A probe station's cabinet needs 100 circuit boards a year to carry and join its control connectors, at 24 V and 3 A, in dry air at 0 to 50 °C. Each sits component side down in a 290 × 165 mm bay on seven M3.5 standoffs with 9 mm faces: from the near left one, at x = 0, 67.2, 150.7 and 250.4 mm, and 132.4 mm behind at 0, 150.7 and 250.4 mm. Places along the edges are open: near, D-subs of 25, 37 and 37 ways (flanges 53.0 and 69.5 mm, tails 0.6 mm square, locks 3.0 mm) and a 12 mm USB B; far, half-pitch sockets of 100, 36 and 100 ways (84.2 and 43.6 mm, tails 0.4 mm square in four staggered rows, locks 2.6 mm); right, one of 80 ways (71.5 mm), USB A and a motor header (13 mm each); other headers and leaded parts go inside, and all tails are 2.9 mm long.

The standoffs set the outline: 6.8 mm round their centres gives a plain 264 × 146 mm rectangle, easy to rout, with the 9 mm faces wholly under it. Their 4.0 mm holes leave an M3.5 screw 0.25 mm all round.

The standoffs also set the order of the connectors. The near bays are 58.2, 74.5 and 90.7 mm wide, so they take the 25-way D-sub, one 37-way, and the other 37-way with the USB socket. At the back, 141.7 mm holds a 100-way and the 36-way socket, and 90.7 mm the second 100-way.

I choose four-layer FR4, with inner layers for supplies and ground, so that 3 A doesn't compete with signals for the outer copper. At 1.6 mm thick, it leaves 1.3 mm of each tail to solder.

Holes follow the diagonals of the tails: 1.0 mm for the D-subs' 0.85 mm, and 0.8 mm for the half-pitch sockets' 0.57 mm. Lock holes are 0.2 mm over their locks.

The part in CadQuery (millimetres):

```python
"""Board, drawn component side up; in the cabinet it is turned over about the x axis.

The origin is the corner by the near left standoff, and the far edge lies towards -y.
"""

import cadquery as cq

BOARD_LENGTH, BOARD_WIDTH = 264, 146
BOARD_THICK = 1.6
MOUNT_HOLE = 4
MOUNT_INSET = 6.8
MOUNT_MIDDLE, MOUNT_EXTRA = 157.5, 74
MOUNTS = [(x, y) for y in (MOUNT_INSET, BOARD_WIDTH - MOUNT_INSET)
          for x in (MOUNT_INSET, MOUNT_MIDDLE, BOARD_LENGTH - MOUNT_INSET)] + [(MOUNT_EXTRA, MOUNT_INSET)]
GRID = 2.54
DSUB_CENTRES = {25: 47.04, 37: 63.5}
DSUB_PITCH = 2.77
DSUB_ROWS = 2.84
DSUB_FRONT = 9.12
HALF_PITCH = 1.27
HALF_TAIL_ROWS = 1.905
HALF_LAST_ROW = 1
HALF_LOCK_OVER = 8
HALF_HOLE = 0.8
HALF_LOCK_HOLE = 2.8
USB_ROW = 2.71
USB_A_LEGS = 13.14
USB_A_PINS = [(x, USB_ROW) for x in (-3.5, -1, 1, 3.5)]
USB_B_LEGS = 12.04
USB_B_PINS = [(1.25, USB_ROW + 2), (-1.25, USB_ROW + 2), (-1.25, USB_ROW), (1.25, USB_ROW)]
POWER_PITCH = 4.2
POWER_TAIL_ROWS = 5.5
MOTOR_PITCH = 3
MOTOR_PEG_AT = 5.82
BRIDGE_PITCH = 1.7
BRIDGE_ROWS = 5.08
BRIDGE_DRILL = 1.2
CAN_LEADS = 3.5
BEAD_LEADS = 7.5
FAR_ROW, AMP_ROW, JUMPER_COLUMN = 138.5, 119.3, 9.2
LOOP_COLUMNS, LOOP_ROWS = (97.2, 107), (28, 51)  # the rows' latches face apart, for a finger
PLACE = {
    "wafer axes": (55.7, FAR_ROW, 0), "aux encoders": (129, FAR_ROW, 0), "probe axes": (206.8, FAR_ROW, 0),
    "station": (255.5, 93.2, 90),
    "tester": (40.8, DSUB_FRONT, 180), "joystick": (114.9, DSUB_FRONT, 180), "probe": (198.5, DSUB_FRONT, 180),
    "usb b": (245, 10.8, 180), "usb a": (254.2, 27.5, 90), "motor": (254, 45.5, 90),
    "steppers": (220.1, 23.8, 180), "power": (154.3, 95.5, 180), "panel": (144, 39.4, 0),
    "stop 1": (LOOP_COLUMNS[1], LOOP_ROWS[0], 180), "stop 2": (LOOP_COLUMNS[0], LOOP_ROWS[0], 180),
    "cover 1": (LOOP_COLUMNS[0], LOOP_ROWS[1], 0), "cover 2": (LOOP_COLUMNS[1], LOOP_ROWS[1], 0),
    "amp X": (166.4, AMP_ROW, 180), "amp Y": (184.2, AMP_ROW, 180),
    "reset": (JUMPER_COLUMN, 18.9, 0), "rearm": (JUMPER_COLUMN, 22.7, 0),
    "bridge": (234.5, 42.5, 0), "bulk": (204.6, 43, 0),
    "filter X": (79, 118, -10), "filter Y": (79.5, 111, 60),
}


def seat(name):
    """A part's origin on the component side of the board. Its mouth faces its own -y."""
    x, y, turn = PLACE[name]
    return cq.Location((x, -y, BOARD_THICK), (0, 0, turn))


def grid(pitch, count, gap=0, rows=1):
    return [((i - (count - 1) / 2) * pitch, ((rows - 1) / 2 - j) * gap) for j in range(rows) for i in range(count)]


def stagger(pitch, ways, gap):
    return [(x, side * gap / 2) for side in (1, -1) for x, _ in grid(pitch, (ways + side) // 2)]


def half_width(ways, over):
    return (ways // 2 - 1) * HALF_PITCH + 2 * over


def half_pins(ways):
    """Tails in the order of their numbers: each row of contacts spreads into two rows of holes."""
    return [(-x, HALF_LAST_ROW - (2 * row + i % 2) * HALF_TAIL_ROWS)
            for row in (0, 1) for i, (x, _) in enumerate(grid(HALF_PITCH, ways // 2))]


def half_locks(ways):
    return grid(half_width(ways, HALF_LOCK_OVER), 2)


DSUBS = {"tester": 25, "joystick": 37, "probe": 37}
HALVES = {"wafer axes": 100, "probe axes": 100, "aux encoders": 36, "station": 80}
LOOPS = ("stop 1", "stop 2", "cover 1", "cover 2")
POWERS = {"steppers": 8, "power": 5} | dict.fromkeys(LOOPS, 1)  # columns of two ways
AMPS, JUMPERS, FILTERS = ("amp X", "amp Y"), ("reset", "rearm"), ("filter X", "filter Y")
MOTOR_PINS, BOX_PINS = grid(MOTOR_PITCH, 3, MOTOR_PITCH, 2), grid(GRID, 5, GRID, 2)
AMP_PINS, JUMPER_PINS = grid(GRID, 5), grid(GRID, 2)
BRIDGE_PINS = stagger(2 * BRIDGE_PITCH, 11, -BRIDGE_ROWS)
HOLES = [  # part, diameter, pattern
    *[(n, 1, stagger(DSUB_PITCH, ways, DSUB_ROWS)) for n, ways in DSUBS.items()],
    *[(n, 3.2, grid(DSUB_CENTRES[ways], 2)) for n, ways in DSUBS.items()],
    *[(n, HALF_HOLE, half_pins(ways)) for n, ways in HALVES.items()],
    *[(n, HALF_LOCK_HOLE, half_locks(ways)) for n, ways in HALVES.items()],
    *[(n, 1.4, grid(POWER_PITCH, columns, POWER_TAIL_ROWS, 2)) for n, columns in POWERS.items()],
    *[(n, 1.2, AMP_PINS) for n in AMPS], *[(n, 1, JUMPER_PINS) for n in JUMPERS],
    *[(n, 0.8, grid(BEAD_LEADS, 2)) for n in FILTERS],
    ("usb a", 0.95, USB_A_PINS), ("usb a", 2.3, grid(USB_A_LEGS, 2)),
    ("usb b", 0.95, USB_B_PINS), ("usb b", 2.3, grid(USB_B_LEGS, 2)),
    ("motor", 1, MOTOR_PINS), ("motor", 3, [(0, -MOTOR_PEG_AT)]),
    ("panel", 1, BOX_PINS), ("bridge", BRIDGE_DRILL, BRIDGE_PINS), ("bulk", 0.8, grid(CAN_LEADS, 2)),
]

outline = (
    cq.Workplane("XY")
    .moveTo(0, -BOARD_WIDTH)
    .rect(BOARD_LENGTH, BOARD_WIDTH, centered=False)
    .pushPoints([(x, -y) for x, y in MOUNTS])
    .circle(MOUNT_HOLE / 2)
)
for name, d, pattern in HOLES:
    points = [(seat(name) * cq.Location((x, y, 0))).toTuple()[0][:2] for x, y in pattern]
    outline = outline.pushPoints(points).circle(d / 2)

result = outline.extrude(BOARD_THICK)
```
